When our pool robot is lifted out, the water inside must run off through its side walls; while it works, the same openings must stay shut. We need the valve that does this, with no spring and no screw.

Each opening is a 28 mm circle in a wall nominally 4.3 mm thick, crossed by four spokes 3.4 mm wide that meet in a 9 mm hub. The hub has a 4 mm hole through it. The wall's inner face has draft, which leaves 4.14 mm of thickness at the hub's middle. Zero is the wall's outer face. In work the pump holds the inside up to 0.05 bar below the outside, about 3 N on the opening. On lifting, up to 140 mm of water pushes outward. A moving track passes 9.7 mm outside the wall. Water is chlorinated. There are four openings a robot: 80,000 valves a year.

The pressure itself can work this valve if it is a soft disc on the outer face: suction pulls it shut, and the water's weight pushes it open. EPDM stays soft in chlorinated water and is pressed in one piece.

The disc is 32 mm across, so it overlaps the opening by 2 mm all round. It is 1 mm thick at the edge, where it must lift under a small head, and thickens to 2.5 mm at the middle, where it is held. The spokes carry it against the suction. Closed, it leaves 7.2 mm to the track.

A 4 mm stem passes the hub and ends in a barb 5 mm across with a long taper, so it is pushed through from outside. Between disc and barb the stem is slightly stretched, to keep the disc on its seat when nothing flows. The wall at the hub is only 4.14 mm thick, so a stem of 4.15 mm would be loose in it. At 4.0 mm the stretch would be 0.14 mm, which is lost if stem and wall are each 0.1 mm off. The stem is therefore 3.8 mm long: its stretch is 0.34 mm, and 0.14 mm of that is left in the same case.

The model, in CadQuery:

```python
"""Drain diaphragm. Suction holds it on the wall; it lets the water out when the cleaner is lifted."""

import cadquery as cq

CHASSIS_WALL = 4.3
DRAIN_D = 28

stem = CHASSIS_WALL - 0.5  # from disc to barb; the wall is 4.14 thick at the hub, and stretches it
diaphragm = (
    cq.Workplane("XZ")
    .polyline([
        (0, -2.5), (4, -2.2), (6, -1.2), (DRAIN_D / 2 + 2, -1), (DRAIN_D / 2 + 2, 0), (2, 0), (2, stem), (2.5, stem),
        (2.5, stem + 0.6), (1.2, stem + 3), (0, stem + 3),
    ])
    .close()
    .revolve(360, (0, 0, 0), (0, 1, 0))
)

result = diaphragm
```
